We need the middle housing of a car's rear gearbox, open at both ends. The origin is the axle's middle; x forward, y left, z up.

- Motor: 20.1 across, 15.1 high, its axis at x = 18. It enters from the right; its face stops at y = 10.5, with a 6.15 boss 1.7 long. The can's edge there is rounded 0.8. Once it is in, a 6.3 pinion is pressed on its shaft from the left, in the gears' room.
- Gears: 13.7 in diameter, on the 2 mm axle and on a fixed 2 mm pin at x = 9, between y = 12.3 and 21.3. The back of the first gear on the pin is at y = 12.3, that of the first on the axle at 14.6. On the pin's first gear only a disc of 11.2 reaches that far back; its teeth start at y = 12.7, clear of the motor's boss.
- A cap closes the right end at y = -7, with screws at x = 33, z = ±3.2. A cover closes the left end at y = 21.5, with screws at x = 20.2, z = ±5.9.
- Support: a plate whose top is at z = -7.5, with an M3 hole at (33, 24) and another at (33, -24) for the cap's foot, and the car's deck, whose underside is at z = 17.5. The plate is open round the case: behind x = 38.7 between y = -16.4 and 16.4, and behind x = 24.5 beside the gears.

A hand on the car puts 20 N up through the axle. Make 3,000 a year; grease must stay in.

Motor, axle and pin must share one datum, so a single bulkhead at y = 10.5 to 11.8 holds all three. Its holes are 6.25 for the boss, 2.1 for the running axle and 2.0 for the pin. The motor's pocket lies on one side, the gears' on the other.

The shape calls for moulding. ABS shrinks little and takes tapping screws. Walls start at 1.3 and are drafted 0.6 to 1 degree away from the bulkhead, where the mould parts. Their roots have 0.65 fillets. The screws' pilots are 1.9 at the mouth and 9 deep; the long front bosses are cored from behind, so they don't sink.

Raised pads end 0.2 behind the first gear on the pin and the first on the axle, so neither rubs on the wall.

A slotted foot takes the M3 screw. It and the cap's foot are 33 ahead of the axle, so 20 N would twist the two with 660 N·mm. A horn 8 wide and 1.3 thick therefore reaches the deck. Its middle is 28 from the foot, so it takes 660 / 28 = 24 N, or 2.3 MPa.

The part in FreeCAD (millimetres):

```python
"""Gear case. The motor's pocket on one side of a bulkhead, the gears' room on the other"""

import math
import FreeCAD as App
import Part
from FreeCAD import Vector

TYRE_D = 31
AXLE_Z = TYRE_D / 2
PLAY = 0.1
SHAFT_D = 2
RUN_BORE = SHAFT_D + PLAY
M3_CLEAR = 3.2
DECK_Z = 33
LONG_POST_H = 25
STEER_PLATE_Z = DECK_Z - LONG_POST_H
MODULE = 0.5
PINION_TEETH = 10
WHEEL_TEETH = 26
CLUSTER_L = 4.4
DRAFT, BOSS_DRAFT = 0.6, 1.5
STAGE = MODULE * (PINION_TEETH + WHEEL_TEETH) / 2
DRIVE_MOTOR_X = 2 * STAGE
MOTOR_BOSS_D = 6.15
CASE_HALF_H, CASE_FRONT_X, CASE_CORNER, CASE_WALL = 9.1, 38.1, 3, 1.3
TAIL_R, TAIL_SLOPE, HORN_X = 4.5, 27, (1, 9)
WALL_FILLET, BOSS_FILLET = CASE_WALL / 2, 0.3  # in the gear case's inside corners
MOTOR_FACE_Y, CASE_SPLIT_Y, COVER_Y, GEAR_ROOM_FRONT_X = 10.5, -7, 21.5, 23.5
BULKHEAD_Y = MOTOR_FACE_Y + CASE_WALL
FIRST_GEAR_Y, GEAR_GAP = 12.3, 0.2  # the gap is at each end of each gear
GEAR_STEP = (CLUSTER_L + GEAR_GAP) / 2
CASE_SCREWS = [(33, 3.2), (33, -3.2)]
COVER_SCREWS = [(20.2, 5.9), (20.2, -5.9)]
PILOT_D = 1.9
PILOT_DEPTH = 9
BOSS_R = 2.4
LUG_AT, LUG_W, LUG_POCKET, LUG_T, LUG_TIP_Y = (33, 24), 8.8, 5.4, 1.5, 28.5


def polar(r, degrees):
    return r * math.cos(math.radians(degrees)), r * math.sin(math.radians(degrees))


def drafted(length, degrees):
    """What a draft comes to over a length."""
    return length * math.tan(math.radians(degrees))


def outline(y, top, tail_r, tail_from):
    """A closed wire at y, the same above and below the axle: arcs (x, z, radius, from, to) joined by lines.

    The arcs of the top run from the front to the tail, which is an arc about the axle.
    """
    arcs = top + [(0, 0, tail_r, tail_from, 360 - tail_from)]
    arcs += [(x, -z, r, -end, -start) for x, z, r, start, end in reversed(top)]
    points = []
    for x, z, r, start, end in arcs:
        turns = [polar(r, a) for a in (start, (start + end) / 2, end)]
        points.append([Vector(x + dx, y, z + dz) for dx, dz in turns])
    edges = []
    for i, arc in enumerate(points):
        following = points[(i + 1) % len(points)][0]
        edges.append(Part.Arc(*arc).toShape())
        if arc[2].distanceToPoint(following) > 1e-6:
            edges.append(Part.makeLine(arc[2], following))
    return Part.Wire(edges)


def motor_room(y, inset=0.0):
    """The case's section at y round the motor: square at the front, sloping to a narrow tail about the axle."""
    half_h, tail_r = CASE_HALF_H - inset, TAIL_R - inset
    x, z = polar(tail_r, 90 + TAIL_SLOPE)
    shoulder = x + (half_h - z) / math.tan(math.radians(TAIL_SLOPE))
    corner, bend = CASE_CORNER - inset, 6 - inset
    top = [
        (CASE_FRONT_X - inset - corner, half_h - corner, corner, 0, 90),
        (shoulder + drafted(bend, TAIL_SLOPE / 2), half_h - bend, bend, 90, 90 + TAIL_SLOPE),
    ]
    return outline(y, top, tail_r, 90 + TAIL_SLOPE)


def gear_room(y, inset):
    """The case's section at y round the gears: round about the axle, square at the front."""
    half_h = CASE_HALF_H - inset
    corner = max(CASE_CORNER - inset, 1)
    return outline(y, [(GEAR_ROOM_FRONT_X - inset - corner, half_h - corner, corner, 0, 90)], half_h, 90)


def drawn_in(y):
    """What the draft comes to between the cap's joint and y."""
    return drafted(abs(y - CASE_SPLIT_Y), DRAFT)


def pins(places, y, r, length, way, taper):
    """Round tapered pins that start at y."""
    return [Part.makeCone(r, r - drafted(length, taper), length, Vector(x, y, z), way) for x, z in places]


def edges_at(shape, y):
    """The edges that lie across y."""
    return [e for e in shape.Edges if all(abs(v.Y - y) < 1e-4 for v in e.Vertexes)]


def lug(root_y, side):
    """A foot with an open slot for its screw; its two gussets keep the nut from turning."""
    x, seat, tip = LUG_AT[0], STEER_PLATE_Z - AXLE_Z, side * LUG_TIP_Y

    def channel(y, lean, rim):
        w, gap = LUG_W / 2 - lean, LUG_POCKET / 2 + lean
        top = seat + LUG_T + drafted(LUG_AT[1] - abs(y), DRAFT)
        section = [(x - w, seat), (x + w, seat), (x + w, top + rim), (x + gap, top + rim), (x + gap, top),
                   (x - gap, top), (x - gap, top + rim), (x - w, top + rim), (x - w, seat)]
        return Part.makePolygon([Vector(px, y, pz) for px, pz in section])

    foot = Part.makeLoft([channel(root_y, 0, 3.5), channel(tip, 0.2, 0.5)], True, True)
    end_y = side * LUG_AT[1]
    slot_l = abs(tip - end_y) + 1
    slot = Part.makeCylinder(M3_CLEAR / 2, 2 * LUG_T, Vector(x, end_y, seat))
    slot = slot.fuse(Part.makeBox(M3_CLEAR, slot_l, 2 * LUG_T,
                                  Vector(x - M3_CLEAR / 2, min(end_y, end_y + side * slot_l), seat)))
    return foot.cut(slot)


def rooted(wall, floor, radius):
    """What stands of a wall on a floor across y, with a fillet round its root as far as that floor reaches."""
    y = floor.CenterOfMass.y
    rising = Vector(0, 1 if wall.BoundBox.Center.y > y else -1, 0)
    base = Part.makeCylinder(2 * CASE_FRONT_X, CASE_WALL, Vector(0, y, 0), rising * -1)
    standing_wall = wall.fuse(base)
    # the rim of the base is a closed edge, those of the root are not
    root = [e for e in edges_at(standing_wall, y) if len(e.Vertexes) == 2]
    standing_wall = standing_wall.makeFillet(radius, root)
    return standing_wall.common(floor.extrude(rising * (wall.BoundBox.YLength + 1)))


def motor_pocket():
    """The room of the motor, round the two bosses of the cap's screws."""
    depth = MOTOR_FACE_Y - CASE_SPLIT_Y
    pocket = Part.makeLoft([motor_room(CASE_SPLIT_Y, CASE_WALL),
                            motor_room(MOTOR_FACE_Y, CASE_WALL + drawn_in(MOTOR_FACE_Y))], True, True)
    pocket = pocket.cut(pins(CASE_SCREWS, MOTOR_FACE_Y, BOSS_R + 0.2, depth, to_right, 1))
    pocket = pocket.makeFillet(WALL_FILLET, [e for e in edges_at(pocket, MOTOR_FACE_Y) if len(e.Vertexes) == 2])
    return pocket.makeFillet(BOSS_FILLET, [e for e in edges_at(pocket, MOTOR_FACE_Y) if len(e.Vertexes) == 1])


def gear_pocket():
    """The room of the gears; the bosses of the cover's screws blend into its front corners, 0.7 clear of the motor's pinion."""

    def section(y):
        draft = drafted(COVER_Y - y, DRAFT)
        inset = drawn_in(COVER_Y) + CASE_WALL + draft
        half_h, front = CASE_HALF_H - inset, GEAR_ROOM_FRONT_X - inset
        x, z = COVER_SCREWS[0]
        boss_r, blend = BOSS_R - 0.1 + draft, WALL_FILLET + 0.2 - draft
        reach = boss_r + blend
        # the centres of the blends, at the front and at the top
        front_x, top_z = front - blend, half_h - blend
        front_z = z - math.sqrt(reach**2 - (front_x - x) ** 2)
        top_x = x - math.sqrt(reach**2 - (top_z - z) ** 2)
        a = math.degrees(math.atan2(z - front_z, x - front_x))
        b = math.degrees(math.atan2(z - top_z, x - top_x))
        top = [(front_x, front_z, blend, 0, a), (x, z, boss_r, a + 180, b + 180), (top_x, top_z, blend, b, 90)]
        return outline(y, top, half_h, 90)

    pocket = Part.makeLoft([section(COVER_Y), section(BULKHEAD_Y)], True, True)
    return pocket.makeFillet(WALL_FILLET, edges_at(pocket, BULKHEAD_Y))


to_left, to_right = Vector(0, 1, 0), Vector(0, -1, 0)

bulkhead = motor_room(MOTOR_FACE_Y, -drawn_in(MOTOR_FACE_Y))
motor_walls = Part.makeLoft([bulkhead, motor_room(CASE_SPLIT_Y)], True, True)
gear_inset = drawn_in(COVER_Y)
gear_walls = Part.makeLoft([gear_room(COVER_Y, gear_inset),
                            gear_room(MOTOR_FACE_Y, gear_inset - drafted(COVER_Y - MOTOR_FACE_Y, 1))], True, True)
case = Part.Face(bulkhead).extrude(to_left * CASE_WALL)
# the deck bears on this horn, so that the car's weight doesn't twist the lugs
horn = [(HORN_X[0] - 4, TAIL_R), (HORN_X[1] + 8, TAIL_R), (HORN_X[1], DECK_Z - AXLE_Z),
        (HORN_X[0], DECK_Z - AXLE_Z), (HORN_X[0] - 4, TAIL_R)]
horn = Part.Face(Part.makePolygon([Vector(x, MOTOR_FACE_Y, z) for x, z in horn]))
case = case.fuse(horn.extrude(to_left * CASE_WALL)).removeSplitter()
gear_side = max(case.Faces, key=lambda f: f.CenterOfMass.y)
case = case.fuse(gear_walls).removeSplitter()
motor_side = min(case.Faces, key=lambda f: f.CenterOfMass.y)
left_of_bulkhead = Part.makeBox(60, COVER_Y - BULKHEAD_Y + 1, 40, Vector(-20, BULKHEAD_Y, -20))
case = case.fuse(rooted(motor_walls, motor_side, WALL_FILLET))
case = case.fuse(rooted(gear_walls.common(left_of_bulkhead), gear_side, WALL_FILLET))
case = case.fuse(rooted(lug(BULKHEAD_Y, 1), gear_side, WALL_FILLET))
case = case.removeSplitter()
case = case.cut(motor_pocket()).cut(gear_pocket())
# the screws' pilots
for y, places, way in ((CASE_SPLIT_Y, CASE_SCREWS, to_left), (COVER_Y, COVER_SCREWS, to_right)):
    case = case.cut(pins(places, y, PILOT_D / 2, PILOT_DEPTH, way, 1))
# the long bosses are cored from behind
case = case.cut(pins(CASE_SCREWS, BULKHEAD_Y, 1.4, 8.5, to_right, BOSS_DRAFT))
# thrust pads behind the first gear on the pin and on the axle
case = case.fuse(Part.makeCylinder(2.2, FIRST_GEAR_Y - GEAR_GAP - BULKHEAD_Y, Vector(STAGE, BULKHEAD_Y, 0), to_left))
pad_h = FIRST_GEAR_Y + GEAR_STEP - GEAR_GAP - BULKHEAD_Y
pad_inset = drafted(pad_h, BOSS_DRAFT)
pad_r = 2.5 - pad_inset
pad = Part.makeLoft([outline(BULKHEAD_Y, [], 2.5, 90),
                     outline(BULKHEAD_Y + pad_h, [], pad_r, math.degrees(math.acos(-pad_inset / pad_r)))], True, True)
case = case.fuse(pad)
for x, r in ((0, RUN_BORE / 2), (STAGE, SHAFT_D / 2), (DRIVE_MOTOR_X, (MOTOR_BOSS_D + PLAY) / 2)):
    case = case.cut(Part.makeCylinder(r, 5, Vector(x, MOTOR_FACE_Y, 0), to_left))
# leads the motor's boss in
case = case.cut(pins([(DRIVE_MOTOR_X, 0)], MOTOR_FACE_Y, (MOTOR_BOSS_D + PLAY) / 2 + 0.3, 0.3, to_left, 45))

result = case
Part.show(result)
```
